A sign board stands upright on the flat steel roof of an indoor kiosk, and one piece must join the two.

- The board is acrylic, 10 mm thick and 800 mm wide; its lower corners are cut, so that it narrows to 750 mm at the roof. It weighs about 5 kg with its signs.
- Its rear face has M4 threads 22 mm above the roof, at the middle and 340 mm to each side.
- The roof has two M6 studs, 24 mm behind that face and 310 mm to each side of the middle.
- Someone may push the board with 50 N, 300 mm above the roof.
- The temperature may change by 30 K between fitting and use.
- The piece should not show from the front.
- 200 a year.

The joint is a right angle along a straight line, so stock aluminium angle, 40 x 40 x 3 mm, is sawn to 740 mm and drilled. At 200 a year nothing is gained by folding one. The board hides it: even at the roof, where the board is narrowest, each end lies 5 mm inside the board's edge, and 30 mm still remain beyond the outer screws. At 760 mm, 5 mm would show at each end.

The push gives 50 x 300 = 15,000 N mm at the roof. If only 120 mm of the length works, around the two studs, the bending stress is 15,000 / (120 x 3² / 6) = 83 MPa, well within 6063-T6.

Acrylic grows about 47 millionths per kelvin more than aluminium. Over 340 mm and 30 K that is 0.48 mm. Holes of 5 mm would leave the M4 screws 0.5 mm on each side: enough only if all holes are drilled true to 0.02 mm, which ordinary drilling doesn't hold. The two outer holes are therefore 6 mm, with a washer under each screw's head; that leaves 0.52 mm for drilling errors. The middle hole is 5 mm and keeps the board in its place. The stud holes are 6.6 mm.

CAD program (CadQuery, mm):

```python
"""Header angle."""

import cadquery as cq

CLEAR = {3: 3.4, 4: 4.5, 5: 5.5, 6: 6.6, 8: 9}
LOOSE = {3: 4, 4: 5}  # clearance holes where plastic grows against metal, or folded pieces meet
ANGLE, ANGLE_HALF, ANGLE_SCREWS, ANGLE_STUDS = 40, 370, [(x, 22) for x in (-340, 0, 340)], [(x, 24) for x in (-310, 310)]
ANGLE_SLIP = 6  # the outer M4 holes, where the board grows most; their screws get washers


def holes(plane, centres, d, depth):
    """Cylinders to cut, from a named plane towards the positive side of its axis."""
    return cq.Workplane(plane).pushPoints(centres).circle(d / 2).extrude(-depth if plane == "XZ" else depth)


part = (
    cq.Workplane("YZ")
    .polyline([(0, 0), (ANGLE, 0), (ANGLE, 3), (3, 3), (3, ANGLE), (0, ANGLE)])
    .close()
    .extrude(ANGLE_HALF, both=True)
    .cut(holes("XZ", ANGLE_SCREWS[1:2], LOOSE[4], 3))  # keeps the board in its place
    .cut(holes("XZ", ANGLE_SCREWS[::2], ANGLE_SLIP, 3))
    .cut(holes("XY", ANGLE_STUDS, CLEAR[6], 3))
)

result = part
```
